The roof of a small FPV aircraft ties four posts together and carries the video transmitter below it. From the centre, nose toward -x, the posts' M2 threads are at (-24.5, ±11.7) and (24.5, ±10.7).

The transmitter hangs on M2 screws in a 25.5 x 25.5 mm pattern. It weighs 6 g, so a 4 g turn pulls about 0.24 N. It gives off up to 5 W, and its metal shield ends 1.2 mm below your underside. Its antenna socket is at (-3, 12.6), and the plug has to be pressed on from above once the roof is fitted. The antenna lead then comes up on the centre line near x = 23. Some pilots use boards with a 20 x 20 mm pattern, so offer that too. Keep it light; it sits at the top of the aircraft. We need 150 a year.

With a quarter of a newton to carry, this plate is shaped by access rather than strength. I rout it from 1.5 mm phenolic laminate, which doesn't screen the antennas.

A web 23.2 mm long joins four legs, 6 to 6.6 mm wide, that run out to the posts. The 20 mm pattern sits where they meet. The transmitter's corner holes fall near the legs' edges, so each gets a lobe of 2.9 mm radius. A 17 mm window lets air reach the shield. Notches 13 mm long cut into both sides as far as y = ±10.7, and the one on the right uncovers the antenna socket. That leaves 2.2 mm between window and notch.

Between the rear legs the plate is open, so the antenna lead rises there without a hole of its own. All screw holes are 2.2 mm.

CAD program (FreeCAD, mm):

```python
"""Top plate."""

import math
import FreeCAD as App
import Part
from FreeCAD import Vector

M2_CLEAR = 2.2
POST_X, FRONT_POST_Y, REAR_POST_Y = 24.5, 11.7, 10.7
FRONT_POSTS = [(-POST_X, -FRONT_POST_Y), (-POST_X, FRONT_POST_Y)]
REAR_POSTS = [(POST_X, -REAR_POST_Y), (POST_X, REAR_POST_Y)]
POSTS = FRONT_POSTS + REAR_POSTS
TOP_T = 1.5
TOP_WEB_L, TOP_WINDOW_D, TOP_BAY_R = 23.2, 17.0, 3.5
FRONT_LEG_W, REAR_LEG_W = 6.0, 6.6
TOP_NOTCH_L, TOP_NOTCH_Y, TOP_NOTCH_R, TOP_LOBE_R = 13.0, 10.7, 1.8, 2.9
VTX_PITCH, SPARE_PITCH = 25.5, 20.0  # standard whoop pattern, and a standard 20 x 20 one that stays empty


def corners_near(shape, *points):
    """The plate's upright edges nearest to the points and to their mirror images across the centre line."""
    return [min(shape.Edges, key=lambda e: e.CenterOfMass.distanceToPoint(Vector(x, side * y, TOP_T / 2)))
            for x, y in points for side in (1, -1)]


def both_ends(x, y):
    return (x, y), (-x, y)


def square(pitch):
    return [(i * pitch / 2, j * pitch / 2) for i in (-1, 1) for j in (-1, 1)]


def leg(x, y, width):
    """A leg from the notch out to the post at (x, y), with a round end."""
    inner, r = math.copysign(TOP_NOTCH_L / 2, x), width / 2
    a, b = Vector(inner, y - r, 0), Vector(x, y - r, 0)
    c, d = Vector(x, y + r, 0), Vector(inner, y + r, 0)
    tip = Vector(x + math.copysign(r, x), y, 0)
    wire = Part.Wire([
        Part.LineSegment(a, b).toShape(),
        Part.Arc(b, tip, c).toShape(),
        Part.LineSegment(c, d).toShape(),
        Part.LineSegment(d, a).toShape(),
    ])
    return Part.Face(wire).extrude(Vector(0, 0, TOP_T))


front_edge, rear_edge = FRONT_POST_Y + FRONT_LEG_W / 2, REAR_POST_Y + REAR_LEG_W / 2

web = Part.makeBox(TOP_WEB_L, 2 * TOP_NOTCH_Y, TOP_T, Vector(-TOP_WEB_L / 2, -TOP_NOTCH_Y, 0))
legs = [leg(x, y, FRONT_LEG_W) for x, y in FRONT_POSTS] + [leg(x, y, REAR_LEG_W) for x, y in REAR_POSTS]
lobes = [Part.makeCylinder(TOP_LOBE_R, TOP_T, Vector(x, y, 0)) for x, y in square(VTX_PITCH)]
plate = web.multiFuse(legs + lobes).removeSplitter()

plate = plate.makeFillet(TOP_BAY_R, corners_near(plate, (-TOP_WEB_L / 2, front_edge - FRONT_LEG_W), (TOP_WEB_L / 2, rear_edge - REAR_LEG_W)))
plate = plate.makeFillet(TOP_NOTCH_R, corners_near(plate, *both_ends(TOP_NOTCH_L / 2, TOP_NOTCH_Y)))
plate = plate.makeFillet(TOP_NOTCH_R - 0.4, corners_near(plate, (-TOP_NOTCH_L / 2, front_edge), (TOP_NOTCH_L / 2, rear_edge)))
lobe = VTX_PITCH / 2
front, rear = (math.sqrt(TOP_LOBE_R ** 2 - (edge - lobe) ** 2) for edge in (front_edge, rear_edge))
plate = plate.makeFillet(TOP_NOTCH_R, corners_near(plate, (-lobe - front, front_edge), (-lobe + front, front_edge), (lobe - rear, rear_edge), (lobe + rear, rear_edge)))

holes = [Part.makeCylinder(TOP_WINDOW_D / 2, TOP_T + 2, Vector(0, 0, -1))]
for x, y in POSTS + square(VTX_PITCH) + square(SPARE_PITCH):
    holes.append(Part.makeCylinder(M2_CLEAR / 2, TOP_T + 2, Vector(x, y, -1)))

result = plate.cut(holes)
Part.show(result)
```
